- Closes a pool robot's debris basket and carries the bar by which it is lifted.
- Datum: midway between the basket's two side tabs, at rim height.
- Rim outline, to each side: 135.3 at 72.6 ahead, 127.2 at 34 behind, 88 at 74.3 behind; corner radius about 24. Wall 2.2 mm.
- Springy tabs stand up outside the rim, 129.8 to each side, turned 4.3° with the wall. Their inside faces are 0.5 mm outside the edge. Each has an eye 10 mm wide, 11 to 17 mm above the rim. Thumbs spread the tabs to open.
- Filter sleeves start 15 mm below the rim.
- The bar takes 3.5 mm screws from below, 72.5 to each side.
- Lift: 45 N, basket full of water. It must not open.
- 20,000 a year.

Each screw brings 22.5 N, 57 mm inside the tab that holds it, so the cover bends with 1.3 N m. Two ribs, 1.4 mm thick at the tip and 12 mm deep, run from side to side under the 2.2 mm plate. Alone they would see 19 MPa; the plate shares it. They end 3 mm above the filters.

I mould it in polypropylene, which stands pool water and takes knocks when the basket is emptied.

At each side a gusseted post carries a nose that lies about 1.6 mm deep in the tab's eye. The pull on the nose acts outside the post, so a load leans the nose further in. The thumbs still free it, because they move the tab.

A lip 3 mm deep fits inside the basket's wall with 0.25 mm of play and centres the cover. The noses' undersides are formed through openings in the plate whose three free sides lean 4°, so the mould needs no slides.

The part in build123d (millimetres):

```python
"""Basket cover. Dark top of the basket. Two ribs carry the handle's pull to the posts at its sides; their noses lie in the eyes of the basket's tabs, and a load only leans them further in.
The origin lies on the floor under the middle of the robot, with +y ahead and +z up; the brief's datum is at (0, -91.5, 163)."""

import math
from build123d import *

SUB = Mode.SUBTRACT
UP, DOWN, AHEAD, ASTERN = (0, 0, 1), (0, 0, -1), (0, 1, 0), (0, -1, 0)
SIDES = (1, -1)  # right, left
WALL = 3
THIN = 2.2
DRAFT = 0.6
SHUT_OFF = 4  # degrees, where the mould's halves shut on each other
LEAN, STEEP, SHUT = (math.tan(math.radians(a)) for a in (DRAFT, 2 * DRAFT, SHUT_OFF))
WHEEL_AXIS = (74, 76)
BRUSH_AXIS = (196, 46)
PUMP_X, PUMP_Y = 88, 74
MODULE = 2
RING_TEETH, PINION_TEETH, BRUSH_TEETH = 60, 18, 22
ARM_GEAR_X = 131
RING_SPAN = MODULE * (RING_TEETH - PINION_TEETH) / 2
IDLER_SPAN = MODULE * (PINION_TEETH + BRUSH_TEETH) / 2
ARM_SPAN = IDLER_SPAN + MODULE * BRUSH_TEETH
REACH = math.dist(WHEEL_AXIS, BRUSH_AXIS)
TAKE_OFF_ANGLE = -math.degrees(math.asin((WHEEL_AXIS[1] - BRUSH_AXIS[1]) / REACH) + math.acos((RING_SPAN**2 + REACH**2 - ARM_SPAN**2) / (2 * RING_SPAN * REACH)))
MOTOR_AXIS = (WHEEL_AXIS[0] - RING_SPAN, WHEEL_AXIS[1])
TAKE_OFF_AXIS = (WHEEL_AXIS[0] + RING_SPAN * math.cos(math.radians(TAKE_OFF_ANGLE)), WHEEL_AXIS[1] + RING_SPAN * math.sin(math.radians(TAKE_OFF_ANGLE)))
ARM_ANGLE = math.degrees(math.atan2(BRUSH_AXIS[1] - TAKE_OFF_AXIS[1], BRUSH_AXIS[0] - TAKE_OFF_AXIS[0]))
ARM_JOINT = 142.5
ARM_END = 145
TUB_X = 152
TUB_Y = 143
TUB_BACK = -172
TUB_Z = 18
TUB_TOP = 155
LEDGE_Z = 100
WELL_X = 142.5
WELL_YS = (71, -23)
THROAT_BACK = -46
STUB_END = 186
POST_X = 175.5
CORE_X = 117
CORE_BACK = -3
CORE_FRONT = 128.5
CORE_Z = 30
CORE_TOP = 116
COVER_T = 4
FOOT_X = 138
CUP_DEPTH = 13
CUP_FLANGE = 4
CUP_BOLT_R = 33
DRIVE_FACE = 114
PUMP_FACE = 115
BOARD_T = 1.6
BOARD_Y = 26
BOARD_Z = 110
BOARD_HOLES = [(x, y) for x in (-90, -30, 30, 90) for y in (-18.5, 18.5)]
DUCT_FOOT_R = 45
DUCT_FOOT_Z = 130
DECK_TOP = TUB_TOP + WALL
HUMP_Z = 267.2
BEZEL_Z = HUMP_Z
GRIP_Z = 221
BAY_FLOOR, BASKET_Z, BASKET_RIM, NECK_Z = DECK_TOP + 2.5, 42, DECK_TOP + 5, 66
BROW_Z = 194
LINK_Y, LINK_Z = 188, 140
GRAB_X = 81.5
GRAB_Y = -91.5
BAY_SCREW = (26, -192)
GRIP_X = 64.5
TIE_Y = 149.6
NECK_STUDS = [(x, THROAT_BACK - 6) for x in (-80, -40, 0, 40, 80)]
BASKET_TOP, BASKET_FOOT = [(135, -19), (127, -125), (88, -165)], [(123, -24), (117, -101), (88, -128)]


def both(*points):
    """The points and their mirror images on the left."""
    return [(s * p[0], *p[1:]) for s in SIDES for p in points]


def on_arm(along, across):
    """(y, z) of a point on a front arm, from its input gear."""
    a = math.radians(ARM_ANGLE)
    return TAKE_OFF_AXIS[0] + along * math.cos(a) - across * math.sin(a), TAKE_OFF_AXIS[1] + along * math.sin(a) + across * math.cos(a)


def around(centre, r, angles):
    return [(centre[0] + r * math.cos(math.radians(a)), centre[1] + r * math.sin(math.radians(a))) for a in angles]


def tub_inside(z):
    """Half the inner width of the tub at that height."""
    return TUB_X - 3.7 + (z - TUB_Z) * LEAN


def tub_front(z):
    """Half its inner length."""
    return TUB_Y - 3.7 + (z - TUB_Z) * LEAN


def upright(way, points):
    return [(p, way) for p in points]


def sideways(sign, points):
    return [(p, (sign * math.copysign(1, p[0]), 0, 0)) for p in both(*points)]


DIAGONALS, DUCT_FEET = (45, 135, 225, 315), (90, 180, 270)
ARM_BOLTS = [(s, t) for s in (17, 62) for t in (19.6, -19.6)]
SIDE_SCREW_Y = 29.5
FLANGE_BOLTS = [(x, y) for x in (-112, -78, -38, 0, 38, 78, 112) for y in (CORE_BACK - 6.5, CORE_FRONT + 6.5)] + both(*[(CORE_X + 6.5, y) for y in (SIDE_SCREW_Y, 68, 108)])
SCREWS = {
    "Well screw": (4.2, 16, 6, upright(UP, both(*[(WELL_X, y, TUB_TOP - WALL) for y in WELL_YS]))),
    "Tie screw": (4.2, 16, 3.7, upright(UP, both((GRIP_X, TIE_Y, LEDGE_Z)))),
    "Strip screw": (2.9, 13, 5, upright(UP, [(x, -57.5, TUB_Z - 5) for x in (-84.5, 0, 84.5)])),
    "Rest screw": (3.5, 13, 3, upright(UP, both((52, -73, TUB_Z + 3)))),
    "Skid screw": (3.5, 9.5, 2.5, upright(DOWN, both((30, -93, 26.5), (95, -93, 26.5), (116, -124, 29)))),
    "Support screw": (2.9, 9.5, 3.3, [((0, s * tub_front(z - 2), z), (0, s, 0)) for s in SIDES for z in (36, 66)]),
    "Fascia screw": (4.2, 32, 22, upright(AHEAD, both(*[(128, tub_front(137), z) for z in (133, 146)]))),
    "Bumper screw": (4.2, 32, 22, upright(ASTERN, both((45, TUB_BACK + 2.6, 128), (92, TUB_BACK + 2.6, 128)))),
    "Frame screw": (4.2, 16, 2.7, sideways(1, [(tub_inside(z - 2), y, z) for y, z in ((100, 110), (48, 48), (-46, 100), (-46, 46), (-125, 76))])),
    "Arm screw": (3.5, 22, TUB_X - ARM_JOINT, sideways(-1, [(TUB_X, *on_arm(*p)) for p in ARM_BOLTS[:2]])),
    "Arm cover screw": (2.9, 13, 2.2, sideways(-1, [(ARM_END - WALL, *on_arm(*p)) for p in ARM_BOLTS[2:]])),
    "Gear screw": (3.5, 13, 3, sideways(1, [(ARM_GEAR_X, *TAKE_OFF_AXIS)])),
    "Disc screw": (4.2, 16, 3, sideways(-1, [(STUB_END + WALL, *WHEEL_AXIS)])),
    "Side screw": (4.2, 16, 2.5, sideways(-1, [(POST_X + 2.5, y, z) for y, z in ((-16, 102), (-16, 32), (-140, 46))])),
    "Core screw": (3.5, 13, 4, upright(DOWN, both((20, 151, CORE_TOP), (FOOT_X, 0, CORE_Z + 4)))),
    "Flange screw": (3.5, 13, COVER_T, upright(DOWN, [(x, y, CORE_TOP + COVER_T) for x, y in FLANGE_BOLTS])),
    "Drive screw": (3.5, 13, CUP_FLANGE, sideways(-1, [(DRIVE_FACE + CUP_DEPTH + CUP_FLANGE, *p) for p in around(MOTOR_AXIS, CUP_BOLT_R, DIAGONALS)])),
    "Pump screw": (3.5, 13, CUP_FLANGE, upright(DOWN, both(*[(*p, PUMP_FACE + CUP_DEPTH + CUP_FLANGE) for p in around((PUMP_X, PUMP_Y), CUP_BOLT_R, DIAGONALS)]))),
    "Duct screw": (3.5, 13, 3, upright(DOWN, both(*[(*p, DUCT_FOOT_Z + WALL) for p in around((PUMP_X, PUMP_Y), DUCT_FOOT_R, DUCT_FEET)]))),
    "Case screw": (3.5, 13, 3, upright(DOWN, both((67, 60, CORE_Z + 18), (67, 112, CORE_Z + 18)))),
    "Board screw": (2.9, 9.5, BOARD_T, upright(UP, [(x, BOARD_Y + y, BOARD_Z - BOARD_T) for x, y in BOARD_HOLES])),
    "Shell screw": (3.5, 13, 3, upright(UP, both((175, 31, TUB_TOP), (161, -100, TUB_TOP), (98, 169, 209)))),
    "Insert screw": (3.5, 13, 3, upright(UP, both((168, -28, TUB_TOP - WALL)))),
    "Bay screw": (3.5, 13, 3, upright(UP, both((*BAY_SCREW, TUB_TOP)))),
    "Handle screw": (4.2, 19, 5.6, upright(UP, both((GRIP_X, 164, GRIP_Z - 5.6)))),
    "Tower screw": (3.5, 19, 9, upright(UP, both((46, 20, 237)))),
    "Tray screw": (2.9, 13, 7, upright(UP, both((107, 140, 217)))),
    "Bezel screw": (2.9, 9.5, 2.6, upright(UP, both((28.5, 9, BEZEL_Z - 2.6), (26.5, 33, BEZEL_Z - 2.6)))),
    "Spine screw": (2.9, 13, 4.5, upright(UP, both((27, -29.5, 245.5)))),
    "Pad screw": (2.9, 16, 7, upright(UP, both((10, -153, 203.5)))),
    "Flap screw": (2.9, 9.5, 0.8, upright(DOWN, [(*q, NECK_Z + 2) for q in NECK_STUDS])),
    "Grab screw": (3.5, 13, 2.2, upright(UP, both((GRAB_X - 9, GRAB_Y, BASKET_RIM)))),
    "Sensor screw": (2.9, 13, 3, upright(AHEAD, both((27, 196, BROW_Z), (44, 196, BROW_Z)))),
    "Link screw": (2.9, 9.5, 2.5, upright(AHEAD, both((21, LINK_Y + 7, LINK_Z)))),
}


def rod(a, b, d):
    way = Vector(b) - Vector(a)
    return Solid.make_cylinder(d / 2, way.length, Plane(a, z_dir=way))


def rib(a, b, root, tip, t):
    """A drafted rib along z between two points of the plan, t thick at its tip."""
    way, more = Vector(b) - Vector(a), 2 * abs(tip - root) * LEAN
    mid = (Vector(a) + Vector(b)) / 2
    return Solid.make_loft([Wire.make_rect(way.length + g, t + g, Plane((mid.X, mid.Y, z), way, UP)) for z, g in ((root, more), (tip, 0))], True)


def seats(name, side=0):
    """(head, way) of the screws of that name, on one side or on both."""
    return [(Vector(at), Vector(way)) for at, way in SCREWS[name][3] if at[0] * side >= 0]


def clearances(name, side=0):
    d, _, grip, _ = SCREWS[name]
    return [rod(at - way, at + way * (grip + 0.9), d + 0.5) for at, way in seats(name, side)]


def grown(points, by):
    """A clockwise outline moved outward."""
    out = []
    for a, p, b in zip(points[-1:] + points, points, points[1:] + points[:1]):
        n, m = (Vector(u[1] - v[1], v[0] - u[0]).normalized() for u, v in ((a, p), (p, b)))
        step = (n + m) * (by / (1 + n.dot(m)))
        out.append((p[0] + step.X, p[1] + step.Y))
    return out


def basket_outline(z, grow=0):
    """The basket's outside at that height."""
    t = (z - BASKET_Z) / (BAY_FLOOR - BASKET_Z)
    half = [(a[0] + (b[0] - a[0]) * t, a[1] + (b[1] - a[1]) * t) for a, b in zip(BASKET_FOOT, BASKET_TOP)]
    with BuildSketch(Plane.XY.offset(z)) as s:
        Polygon(*grown(half + [(-x, y) for x, y in half[::-1]], grow)[::-1], align=None)
        fillet(s.vertices(), 24 + grow)
    return s.sketch.face()


EYE_W = 10
EYE_Z = (11, 17)
CATCH_BITE = 1.6


def catch_frame(s):
    """On the rim at the cover's edge, in line with the handle: x points outward."""
    t = (BASKET_RIM - BASKET_Z) / (BAY_FLOOR - BASKET_Z)
    a, b = (Vector(u) + (Vector(v) - Vector(u)) * t for u, v in zip(BASKET_FOOT[:2], BASKET_TOP[:2]))
    at, turn = a + (b - a) * ((GRAB_Y - a.Y) / (b.Y - a.Y)), math.degrees(math.atan2(a.X - b.X, a.Y - b.Y))
    return Pos(s * at.X, at.Y, BASKET_RIM) * Rot(0, 0, 90 - s * (90 + turn))


def under_nose(s, top=EYE_Z[0] + 0.6, back=-0.45):
    """The room under a nose of the cover, open downward. Its three free sides lean, for the mould shuts on them; the nose's own sides run on from them."""
    rings = []
    for z in (-4, top):
        flare = (EYE_Z[1] - z) * SHUT
        x0, x1, y = back - (top - z) * LEAN, 0.6 + CATCH_BITE + flare, EYE_W / 2 - 1 + flare
        rings.append(Wire.make_polygon([(x0, -y, z), (x1, -y, z), (x1, y, z), (x0, y, z)]))
    return catch_frame(s) * Solid.make_loft(rings, True)


top, tip = EYE_Z[1] - 0.15, 0.6 + CATCH_BITE
with BuildPart() as p:
    extrude(basket_outline(BASKET_RIM, 0), THIN, dir=UP)
    extrude(basket_outline(BASKET_RIM - 3, -THIN - 0.25) - basket_outline(BASKET_RIM - 3, -THIN - 2), 4, dir=UP)
    add([rib((-124, y), (124, y), BASKET_RIM + 1, BASKET_RIM - 12, 1.4) for y in (GRAB_Y - 6, GRAB_Y + 6)])
    for s in SIDES:
        add(catch_frame(s) * rib((-1.3, -7), (-1.3, 7), 1, top, 1.9))
        add([catch_frame(s) * Solid.make_loft([Wire.make_polygon([(x, y + a * t, z) for x, a in ((-1.5, -1), (-1.5, 1), (back, 1), (back, -1))])
                                               for z, t, back in ((1, 0.9, -14), (top - 1, 0.7, -2.4))], True) for y in (-6, 6)])
        with BuildSketch(Plane(catch_frame(s) * Plane.XZ.location)):
            Polygon((-1, top), (-1, EYE_Z[0] + 0.6), (0.1, EYE_Z[0] + 0.6), (tip, top - 1.2), (tip, top), align=None)
        add(extrude(amount=EYE_W / 2, both=True, mode=Mode.PRIVATE) & under_nose(s, EYE_Z[1], -1.5))
    add(clearances("Grab screw") + [under_nose(s) for s in SIDES], mode=SUB)

result = p.part
```
